- Main half of a worm gear case at a robot arm's elbow; outdoors, IP62; 40 a year.
- Datum: elbow axis (y), z up along the upper arm, x forward.
- Upper arm tube: 30 mm, axis x 19, y 0, top end at z −33. A 5.1 mm hole for an M5 bolt crosses it along y at z −51.
- Worm wheel: 49.5 across, y ±7. Shaft bearing 6902 (28 outside) at y 17 to 24.
- Worm: axis x −31.5, y 0, 21 across. Bearings 7000 (26 outside) lie between z −32.5 and 28; below them a 17 x 3 lip seal.
- Worm cap on z 28: M3 at x −44, −19, y ±12.
- Cover on y −16, 10 thick, underside at z −36, with a 51 mm spigot 2 deep: M3 at x −9, 12, 33, z −29.5; M4 at x 31, z 19.
- Angle sensor at y 41, outside the forearm plate, on two 15 mm spacers that stand on y 26: M3 at x ±4.5, z −17.
- Forearm plates swing at y ±27.
- Peak torque 50 N m, so 2,200 N along the worm.

Wheel, worm and tube must stay true to each other, so one block of 6061-T6 holds all three seats. It is milled, then anodised.

The wheel's chamber is a plain 51 mm bore, open toward the cover. It clears the teeth by 0.75 mm, and its mouth centres the cover's spigot. The shaft bearing sits at its bottom behind a 2 mm lip.

The worm's bore is 26 mm from the top almost to the underside, so both bearings sit in one bore and line up. The 3.5 mm left below carries the worm's downward thrust and holds the seal. At 2,200 N its shear is 2,200 / (π x 26 x 3.5) = 8 MPa.

The tube enters an octagonal neck, 40 mm across flats, and is held over 33 mm. An M5 bolt crosses it, and an M6 set screw from the front takes out its play. Between the tube's end and the wheel's chamber 7.7 mm of metal stay closed. The case ends at y 26, 1 mm inside the forearm plate.

The neck stands out 4 mm past the cover's face, and at z −36 its shoulder would touch the cover's underside with no gap. The spigot already places the cover, so a shoulder only 0.1 mm high could keep it from going on. Outside y −16 the shoulder therefore lies 0.5 mm lower, at z −36.5.

The model, in build123d:

```python
"""Elbow case."""

import math
from build123d import *

PX = (1, 0, 0)
PY = (0, 1, 0)
NY = (0, -1, 0)
PZ = (0, 0, 1)
NZ = (0, 0, -1)
CUT = Mode.SUBTRACT


def polar(radius, angle):
    return radius * math.cos(math.radians(angle)), radius * math.sin(math.radians(angle))


def ring(radius, count, first=0):
    return [polar(radius, first + 360 * k / count) for k in range(count)]


def grid(us, vs):
    return [(u, v) for u in us for v in vs]


def corners(u, v):
    return grid((-u, u), (-v, v))


PITCH = {2: 0.4, 2.5: 0.45, 3: 0.5, 4: 0.7, 5: 0.8, 6: 1, 8: 1.25, 10: 0.75}  # M10 is the fine thread of a potentiometer's bush
CLEARANCE = {2: 2.4, 2.5: 2.9, 3: 3.4, 4: 4.5, 5: 5.5, 6: 6.6}  # ISO 273, medium
COUNTERBORE = {3: 6, 4: 7.5, 5: 9.5, 6: 11}
LEAD_IN = 0.5
ELBOW_SEAL = (10, 17, 3)
SHOULDER_SET, ELBOW_SET, GRIP_SET = (2, 23, 36, 32, 18), (1.5, 18, 26, 30, 14), (1.5, 18, 13, 15, 10)
SHOULDER_CENTRES, ELBOW_CENTRES, GRIP_CENTRES = ((m * z + d) / 2 for m, d, _, z, _ in (SHOULDER_SET, ELBOW_SET, GRIP_SET))
POT_SCREWS = grid((-17,), (-4.5, 4.5))
TUBE_D = 30
SOCKET_AF = 40
TUBE_X = 32
ELBOW_AT = (13, 373)
ELBOW_TUBE_X = TUBE_X - ELBOW_AT[0]
ELBOW_BACK, ELBOW_LOW, ELBOW_TOP, ELBOW_SIDE, ELBOW_SPLIT = -50, -36, 28, 26, -16
ELBOW_FRONT = ELBOW_TUBE_X + SOCKET_AF / 2
ELBOW_SOCKET_END, ELBOW_SEAT, ELBOW_BOLT_Z = -66, -33, -51
ELBOW_COVER_SCREWS = grid((-9, 12, 33), (-29.5,))
ELBOW_FAR_SCREWS = [(31, 19)]
ELBOW_CAP_SCREWS = [(x - ELBOW_CENTRES, y) for x, y in corners(12.5, 12)]
ELBOW_LIP = 3.5
COVER_GAP = 0.5
WAYS = {"X": PX, "Y": PY, "Z": PZ}


def spot(axis, level, point):
    """The point (u, v) of the plane across an axis: (y, z) across X, (x, z) across Y, (x, y) across Z."""
    u, v = point
    return {"X": (level, u, v), "Y": (u, level, v), "Z": (u, v, level)}[axis]


def on(axis, level, points):
    return [spot(axis, level, point) for point in points]


def along(at, way, x_way=None):
    """A place whose z points along way."""
    return Location(Plane(at, x_dir=x_way, z_dir=way))


def facing(face, axis):
    return face if face.normal_at().dot(Vector(WAYS[axis])) > 0 else -face


def sketch(axis, level, outline):
    """A polygon across an axis; a corner (u, v, radius) is rounded."""
    points = [Vector(spot(axis, level, corner[:2])) for corner in outline]
    turns = []
    for k, (point, corner) in enumerate(zip(points, outline)):
        if len(corner) == 2 or not corner[2]:
            turns.append([point])
            continue
        back, ahead = (points[k - 1] - point).normalized(), (points[(k + 1) % len(points)] - point).normalized()
        half, radius = math.radians(back.get_angle(ahead)) / 2, corner[2]
        middle = point + (back + ahead).normalized() * (radius / math.sin(half) - radius)
        turns.append([point + back * (radius / math.tan(half)), middle, point + ahead * (radius / math.tan(half))])
    edges = []
    for turn, following in zip(turns, turns[1:] + turns[:1]):
        if len(turn) == 3:
            edges.append(Edge.make_three_point_arc(*turn))
        if (following[0] - turn[-1]).length > 1e-6:
            edges.append(Edge.make_line(turn[-1], following[0]))
    return facing(Face(Wire(edges)), axis)


def regular(axis, level, sides, across_flats, centre=(0, 0), first=0):
    radius = across_flats / 2 / math.cos(math.pi / sides)
    return sketch(axis, level, [(centre[0] + u, centre[1] + v) for u, v in ring(radius, sides, first)])


def octagon(axis, level, across_flats, centre=(0, 0)):
    return regular(axis, level, 8, across_flats, centre, 22.5)


def section(outline):
    """The half section (radius, z) of a round piece."""
    return sketch("Y", 0, outline)


HOLES = []  # the hole table that the programs are written from: kind, mouth, way, half section


def sink(points, way, outline, kind="drilled"):
    """Cuts a round hole of that half section at each point of a face that looks along way."""
    HOLES.extend((kind, tuple(point), tuple(way), outline) for point in points)
    tool = Solid.revolve(section([(0, outline[0][1]), *outline] + ([(0, outline[-1][1])] if outline[-1][0] else [])), 360, Axis.Z)
    add([along(point, way) * tool for point in points], mode=CUT)


def drill_point(d, depth, angle=140):
    return [(d / 2, -depth), (0, -depth - d / 2 / math.tan(math.radians(angle / 2)))]


def drilled(points, way, d, depth, blind=False):
    sink(points, way, [(d / 2, 0), *(drill_point(d, depth) if blind else [(d / 2, -depth)])])


def clear(points, way, size, depth):
    drilled(points, way, CLEARANCE[size], depth)


def tapped(points, way, size, depth, through=False):
    """A metric thread at its major diameter; under a blind one the tap drill goes two pitches deeper."""
    core = size - PITCH[size]
    rest = [] if through else [(core / 2, -depth), *drill_point(core, depth + 2 * PITCH[size])]
    sink(points, way, [(size / 2, 0), (size / 2, -depth), *rest], "tapped")


def counterbored(points, way, size, depth, head):
    wide, shank = COUNTERBORE[size] / 2, CLEARANCE[size] / 2
    sink(points, way, [(wide, 0), (wide, -head), (shank, -head), (shank, -depth)])


def seat(points, way, d, depth, blind=False):
    """A reamed or bored H7 hole with its lead-in."""
    lead = LEAD_IN if d > 8 else 0.3
    sink(points, way, [(d / 2 + lead, 0), (d / 2, -lead), *(drill_point(d, depth) if blind else [(d / 2, -depth)])], "seat")


def cross_bolt(x, z, half):
    """The holes of an M5 x 40 bolt that goes across a socket and its tube, and is threaded right through the far wall."""
    if sunk := 2 * half - SOCKET_AF:
        counterbored([(x, -half, z)], NY, 5, half, sunk)
    else:
        clear([(x, -half, z)], NY, 5, half)
    tapped([(x, half, z)], PY, 5, half, through=True)


def elbow_outline(level):
    return sketch("Y", level, [(ELBOW_BACK, ELBOW_LOW), (ELBOW_FRONT, ELBOW_LOW), (ELBOW_FRONT, ELBOW_TOP, 4), (ELBOW_BACK, ELBOW_TOP, 2)])


with BuildPart() as case:
    extrude(elbow_outline(ELBOW_SPLIT), ELBOW_SIDE - ELBOW_SPLIT)
    extrude(octagon("Z", ELBOW_SOCKET_END, SOCKET_AF, (ELBOW_TUBE_X, 0)), ELBOW_LOW - ELBOW_SOCKET_END)
    shoulder = [(ELBOW_BACK, ELBOW_LOW - COVER_GAP), (ELBOW_FRONT, ELBOW_LOW - COVER_GAP), (ELBOW_FRONT, ELBOW_LOW), (ELBOW_BACK, ELBOW_LOW)]
    extrude(sketch("Y", -SOCKET_AF / 2, shoulder), SOCKET_AF / 2 + ELBOW_SPLIT, mode=CUT)  # keeps the neck clear of the cover's underside
    seat([(0, ELBOW_SPLIT, 0)], NY, 51, 17 - ELBOW_SPLIT)
    seat([(0, 17, 0)], NY, 28, 7)  # bearing 6902
    drilled([(0, ELBOW_SIDE, 0)], PY, 22, 3)
    seat([(-ELBOW_CENTRES, 0, ELBOW_TOP)], PZ, 26, ELBOW_TOP - ELBOW_LOW - ELBOW_LIP)  # two 7000 bearings
    seat([(-ELBOW_CENTRES, 0, ELBOW_LOW)], NZ, ELBOW_SEAL[1], ELBOW_LIP)
    tapped(on("Y", ELBOW_SIDE, [(v, u) for u, v in POT_SCREWS]), PY, 3, 5.5)
    seat([(ELBOW_TUBE_X, 0, ELBOW_SOCKET_END)], NZ, TUBE_D, ELBOW_SEAT - ELBOW_SOCKET_END)  # tube socket 30 H8
    cross_bolt(ELBOW_TUBE_X, ELBOW_BOLT_Z, SOCKET_AF / 2)
    tapped([(ELBOW_FRONT, 0, ELBOW_BOLT_Z)], PX, 6, SOCKET_AF / 4, through=True)
    tapped(on("Y", ELBOW_SPLIT, ELBOW_COVER_SCREWS), NY, 3, 7)
    counterbored(on("Y", ELBOW_SIDE, ELBOW_FAR_SCREWS), PY, 4, ELBOW_SIDE - ELBOW_SPLIT, 16)
    tapped(on("Z", ELBOW_TOP, ELBOW_CAP_SCREWS), PZ, 3, 7)

result = case.part
```
